- In a cage terminal, this screw pushes on a fixed copper tongue and so draws a steel cage forward, which clamps the wire behind the tongue.
- All depths count forward from the tongue's front face. The cage's M5 x 0.8 thread is 3.05 mm long. Its near end stands at 0 with the cage open and at 8.1 mm with it shut on nothing.
- The housing's ceiling is at 15.6 mm and its front at 18.8 mm. A 7.2 mm hole between them admits the screwdriver.
- The room under the ceiling is 8.4 mm wide.
- The screw must stay in when slack, and the terminal must be finger-safe. Fitters use flat or cross drivers.
- Tightening torque: 2.5 N·m.
- 28 per board and 50,000 boards a year make 1.4 million.

At 1.4 million a year the screw is cold headed from boron steel and its thread is rolled, so no metal is cut away. Zinc protects it.

- The shank is 12.5 mm long. With the cage shut, its thread reaches 8.1 + 3.05 = 11.15 mm from the tip; the screw's thread runs to 11.3 mm. With the cage open and the screw backed up against the ceiling, 3.05 - 0.8 - 0.55 = 1.7 mm of thread is still engaged, about two turns.
- Shank and 3 mm head make 15.5 mm, but the head's crown faces the hole. Its rounded edge, 2.55 mm high at the hole's rim, is what meets the ceiling, which leaves 15.6 - 12.5 - 2.55 = 0.55 mm of play. Once that is taken up the screw turns in place, and backing it off drives the cage open.
- The head is 7.8 mm across. It cannot leave by the 7.2 mm hole, and rests 3.3 mm behind the front, or 2.75 mm when backed off.
- A slot right across the head and a cross recess take either driver.
- The screw bears on its tip, so no friction under the head eats up torque. With a friction of 0.15 in the thread and at the tip, the usual factor of 0.2 falls to about 0.14, and 2.5 N·m gives about 2.5 / (0.14 x 0.005) = 3,570 N. On the thread's 14.2 mm² that is 251 MPa.

The part in build123d (millimetres):

```python
"""Terminal screw. Z points forward from the underside of the head; the tip, which stands on the tongue's front face, is at z = -12.5."""

from functools import cache
from math import cos, radians, sin, tan
from build123d import *

CLAMP_SCREW_SLOT = (0.9, 1.2)  # width, depth
SCREW_D, SCREW_PITCH, SCREW_L, SCREW_HEAD_D, SCREW_HEAD_H = TERMINAL_SCREW = 5, 0.8, 12.5, 7.8, 3


def turned(point, angle, about=(0, 0)):
    x, y, a = point[0] - about[0], point[1] - about[1], radians(angle)
    return (about[0] + x * cos(a) - y * sin(a), about[1] + x * sin(a) + y * cos(a), *point[2:])


def span(size, middle=0):
    return (middle - size / 2, middle + size / 2)


def rect(x0, x1, y0, y1, r=0):
    return [(x0, y0, r), (x1, y0, r), (x1, y1, r), (x0, y1, r)]


def around(corners):
    points = [Vector(c[0], c[1]) for c in corners]
    return zip(points[-1:] + points[:-1], points, points[1:] + points[:1], [c[2] if len(c) > 2 else 0 for c in corners])


def rounded(before, corner, after, r):
    """Start, middle and end of the arc that rounds a corner."""
    if r <= 0:
        return [corner]
    a, b = (before - corner).normalized(), (after - corner).normalized()
    half = radians(a.get_angle(b)) / 2
    return [corner + a * (r / tan(half)), corner + (a + b).normalized() * (r / sin(half) - r), corner + b * (r / tan(half))]


def chain(stations):
    edges = []
    for here, there in zip(stations, stations[1:]):
        if len(here) == 3:
            edges.append(Edge.make_three_point_arc(*here))
        if (there[0] - here[-1]).length > 1e-6:
            edges.append(Edge.make_line(here[-1], there[0]))
    return Wire(edges)


def sketch(corners):
    stations = [rounded(*c) for c in around(corners)]
    return Face(chain(stations + stations[:1]))


def pad(outlines, start, end, draft=0, on=Plane.XY, mode=Mode.ADD):
    """Extrudes an outline, or a list of them; with draft it narrows from start to end."""
    plane, way = on.offset(start), on.z_dir * (1 if end > start else -1)
    faces = [plane * sketch(corners) for corners in (outlines if isinstance(outlines[0], list) else [outlines])]
    if not draft:
        extrude(faces, amount=abs(end - start), dir=way, mode=mode)
        return
    prisms = [extrude(face, amount=abs(end - start), dir=way, mode=Mode.PRIVATE).solid() for face in faces]
    add([p.draft([f for f in p.faces() if abs(f.normal_at().dot(way)) < 0.5], Plane(plane.origin, z_dir=way), draft) for p in prisms], mode=mode)


def pocket(outlines, start, end, draft=0, on=Plane.XY):
    pad(outlines, start, end, draft, on, Mode.SUBTRACT)


def spun(corners):
    """Revolves an outline of (radius, z) about Z."""
    revolve(Plane.XZ * sketch(corners), Axis.Z)


def clamp_screw_outline(d, pitch, length, head_d, head_h, rolled=True):
    """Raised cheese head on a shank of the pitch diameter, which the thread is rolled up from."""
    r = (d - 0.65 * pitch) / 2
    thread = [(d / 2, pitch - length), (d / 2, -1.5 * pitch), (r, -1.5 * pitch)] if rolled else [(r, pitch / 2 - length)]
    return [(0, -length), (r - 0.25, -length), *thread, (r, 0, 0.2), (head_d / 2, 0, 0.2), (head_d / 2, head_h - 0.5, 0.6), (head_d / 4, head_h), (head_d / 10, 0.45 * head_h), (0, 0.25 * head_h)]


def clamp_screw_cross(head_d, head_h):
    """The cross recess: its outline and its floor."""
    tip, flank = 0.33 * head_d, 0.09 * head_d
    return [turned(c, 90 * k) for k in range(4) for c in ((tip, -flank), (tip, flank), (flank, flank))], 0.4 * head_h


def clamp_screw(d, pitch, length, head_d, head_h):
    with BuildPart() as screw:
        spun(clamp_screw_outline(d, pitch, length, head_d, head_h))
        pocket(*clamp_screw_cross(head_d, head_h), head_h)
        pocket(rect(*span(head_d), *span(CLAMP_SCREW_SLOT[0])), head_h, head_h - CLAMP_SCREW_SLOT[1])
    return screw.part


@cache
def make_terminal_screw():
    return clamp_screw(*TERMINAL_SCREW)


result = make_terminal_screw()
```
